Thumb key for a toy's remote, four in each, 400,000 a year. It fills a sector of a ring, 8.3 to 16 mm in radius and 110 degrees wide less a 2 mm gap shared with its neighbours; the opening in the 2 mm face is 0.2 mm larger all round. Behind the face, the neighbouring keys need as much room as this one. An oval key outside the ring stands only 1.8 mm off the outer edge of the lower two of the four. A silicone dome, 4.2 mm across on top, waits 1.1 mm below the face's underside at mid-radius, 12.15 mm, and gives 0.8 mm of travel. The key must not fall out forwards, and a hard thumb presses with 20 N.

A flange 1 mm thick fills the 1.1 mm between dome and face, so the key is trapped with 0.1 mm of play and needs no fastening. It stands out 0.75 mm round the key. Within the ring, neighbouring flanges then pass each other with 0.5 mm, and since the opening is only 0.2 mm larger than the key, the flange can't slip through. Beside the oval key, though, 1.8 mm less two such flanges would leave 0.3 mm at most, and the two keys can shift 0.4 mm toward each other in their openings, so that their flanges would touch and a pressed key might stick. So a flat, about 6 mm long, cuts the flange back to 0.5 mm where the oval key passes, 30 degrees from the middle of the outer arc. A second flat lies as far to the other side, so that one key still serves all four places. That leaves about 0.5 mm there, 0.1 mm more than the keys can shift. The rest of the flange keeps its 0.75 mm, and still reaches 0.35 mm behind the face when the key has shifted 0.2 mm in its opening.

The top stands 1.8 mm above the face, so after 0.8 mm of travel it is still 1 mm proud and the thumb feels the key bottom out, not the face. Its edge is bevelled.

The key is hollow ABS with 1.1 mm walls and a 1.3 mm top, which cools fast. A post of 2.4 mm in the middle lands on the dome. If it were solid, it would be 2.6 mm thick at its root, twice the top, which would sink over it just where the thumb lies. So a hole of 1.2 mm runs up its middle, 3.6 mm deep: its wall is 0.7 mm at the root, little more than half the top, and 20 N on it is 5.9 MPa, which ABS bears easily. The sector's shape keeps the key from turning.

CAD program (CadQuery, mm):

```python
"""Wide pad key. The origin lies on the dome's axis, x points away from the ring's centre, and z counts from 6.8 mm below the face's underside."""

import math
import cadquery as cq

DRAFT = math.tan(math.radians(1.5))
CORE_DRAFT = math.tan(math.radians(0.55))  # on core pins
PAD_R = (8.3, 16)
KEY_GAP = 2
KEY_TOP = 10.6
KEY_FLANGE = (5.7, 6.7, 0.75)
PAD_KEY_SPAN = (35, 55)
OVAL_PASS = (30, 0.5)  # where an oval key passes: angle from the outer arc's middle, and what is left of the flange
POST_HOLE = 1.2  # keeps the top from sinking over the post


def contour(points, z):
    """A closed outline at height z: two arcs of five points each, joined by straight sides."""
    return (
        cq.Workplane("XY", origin=(0, 0, z))
        .moveTo(*points[0])
        .spline(points[1:5], parameters=[0, 1, 2, 3, 4], includeCurrent=True)
        .lineTo(*points[5])
        .spline(points[6:], parameters=[0, 1, 2, 3, 4], includeCurrent=True)
        .close()
    )


def inset(points, by):
    """The same outline, further in."""
    pairs = list(zip(points, [*points[1:], points[0]]))
    normals = [cq.Vector(a[1] - b[1], b[0] - a[0]).normalized() for a, b in pairs]
    moves = [(m + n) * (by / (1 + m.dot(n))) for m, n in zip([normals[-1], *normals], normals)]
    return [(p[0] + v.x, p[1] + v.y) for p, v in zip(points, moves)]


def polar(centre, radius, angle):
    return centre[0] + radius * math.cos(math.radians(angle)), centre[1] + radius * math.sin(math.radians(angle))


def arc(centre, radius, start, end, steps=4):
    return [polar(centre, radius, start + (end - start) * k / steps) for k in range(steps + 1)]


def terraced(points, low, steps):
    """A faceted pad: the outline at each (depth, inset) above low."""
    wires = [contour(inset(points, by), low + depth).val() for depth, by in steps]
    return cq.Workplane(obj=cq.Solid.makeLoft(wires, True))


def pad_key_outline(span):
    """One of the four keys round a pad's middle, lying along +x."""
    inner, outer = (span - math.degrees(math.asin(KEY_GAP / 2 / r)) for r in PAD_R)
    centre = (-PAD_KEY_AT, 0)
    return [*arc(centre, PAD_R[1], -outer, outer), *arc(centre, PAD_R[0], inner, -inner)]


PAD_KEY_AT = sum(PAD_R) / 2
outline = pad_key_outline(PAD_KEY_SPAN[1])

low, high, wide = KEY_FLANGE
steps = [(0, 0), (KEY_TOP - low - 0.6, 0.1), (KEY_TOP - low, 0.7)]
turn, left = OVAL_PASS
edge = PAD_R[1] + left  # of the flats, from the ring's centre

flange = contour(inset(outline, -wide), low).extrude(high - low)
for way in (1, -1):
    flat = (
        cq.Workplane("XY")
        .box(5, 10, high - low + 2, centered=(False, True, False))
        .translate((edge, 0, low - 1))
        .rotate((0, 0, 0), (0, 0, 1), way * turn)
        .translate((-PAD_KEY_AT, 0, 0))
    )
    flange = flange.cut(flat)

depth = KEY_TOP - 1.3 - low
post = cq.Solid.makeCone(1.2, 1.2 + DRAFT * 4, 4, cq.Vector(0, 0, low))
room = terraced(outline, low, [(0, 1.1), (depth, 1.1 + DRAFT * depth)]).cut(cq.Workplane(obj=post))
post_hole = cq.Solid.makeCone(POST_HOLE / 2, POST_HOLE / 2 - CORE_DRAFT * depth, depth, cq.Vector(0, 0, low))

result = (
    terraced(outline, low, steps)
    .union(flange)
    .cut(room)
    .cut(cq.Workplane(obj=post_hole))
)
```
